- Covers the control board of a teaching robot: students read a display through it and press keys.
- Datum: middle of the board's top face, x across, y up the slope, z outward. The board is 126 x 76 mm.
- Four pillars with M3 threads end at z = 20, at x ±58, y ±31.
- Display face at z = 19.2.
- Four keys, 3.5 mm stems to z = 24, at x = -35, y = 15, 6, -3, -12.
- Reset stem, 3.5 mm, to z = 21 at (-47, -12): for a pen, not a thumb.
- Contrast trimmer at (-44.5, 2.6), set by screwdriver.
- Toggle switch at (-55, 0): 6 mm bush to z = 21. Its 3 mm lever tip moves 2.7 mm each way in y, and the cover is fitted over it.
- Key force 2.6 N. Indoors, 200 a year.

Students must see the display, so the cover is a flat sheet of clear acrylic. Laser cutting makes the outline and every opening in one pass.

At 2 mm thick, its outer face is at z = 22. The menu keys stand 2 mm proud of it, while reset ends 1 mm below, where a thumb can't press it. The display keeps 0.8 mm of air behind the sheet.

The sheet is 140 x 86 mm with 2 mm corners. It overhangs the board by 7 mm at each end and 5 mm above and below, which shields the board's edges from fingers that come from the front. From the side a finger still reaches them, through the open 20 mm between board and sheet.

Stem and trimmer holes are 4.5 mm, leaving 0.5 mm round each stem. The switch has a slot 9 mm long in y and 6.4 mm wide. Its width steadies the 6 mm bush, and its length passes the tilted lever, whose tip reaches 4.2 mm from the centre. Four 3.4 mm holes take the pillar screws.

CAD program (FreeCAD, mm):

```python
"""Cover. x and y are the board's; z = 0 is the sheet's inner face, 20 mm above the board's top face."""

import FreeCAD as App
import Part
from FreeCAD import Vector

M3_CLEAR = 3.4
SIDES = (-1, 1)
POST_PITCH = (116, 62)
POSTS = [(i * POST_PITCH[0] / 2, k * POST_PITCH[1] / 2) for i in SIDES for k in SIDES]
COVER_W, COVER_H, COVER_T, COVER_R = 140, 86, 2, 2
BUTTONS = [(-35, 15 - 9 * k) for k in range(4)]  # menu keys
RESET = (-47, -12)
TRIMMER = (-44.5, 2.6)  # the display's contrast
BUTTON_HOLE = 4.5
SWITCH = (-55, 0)  # main switch, a miniature toggle whose lever stands out through the cover: down the slope is off
SWITCH_SLOT = (9, 6.4)  # in the cover: steadies the bush, and passes over the lever

cover = Part.makeBox(COVER_W, COVER_H, COVER_T, Vector(-COVER_W / 2, -COVER_H / 2, 0))
cover = cover.makeFillet(COVER_R, [e for e in cover.Edges if e.BoundBox.ZLength > COVER_T / 2])

holes = [Part.makeCylinder(M3_CLEAR / 2, COVER_T, Vector(x, y, 0)) for x, y in POSTS]
holes += [Part.makeCylinder(BUTTON_HOLE / 2, COVER_T, Vector(x, y, 0)) for x, y in [*BUTTONS, RESET, TRIMMER]]

# the switch's slot, long in y
x, y = SWITCH
r = SWITCH_SLOT[1] / 2
h = SWITCH_SLOT[0] / 2 - r
a, b = Vector(x + r, y - h, 0), Vector(x + r, y + h, 0)
c, d = Vector(x - r, y + h, 0), Vector(x - r, y - h, 0)
slot = Part.Wire([
    Part.LineSegment(a, b).toShape(),
    Part.Arc(b, Vector(x, y + h + r, 0), c).toShape(),
    Part.LineSegment(c, d).toShape(),
    Part.Arc(d, Vector(x, y - h - r, 0), a).toShape(),
])
holes.append(Part.Face(slot).extrude(Vector(0, 0, COVER_T)))

result = cover.cut(holes)
Part.show(result)
```
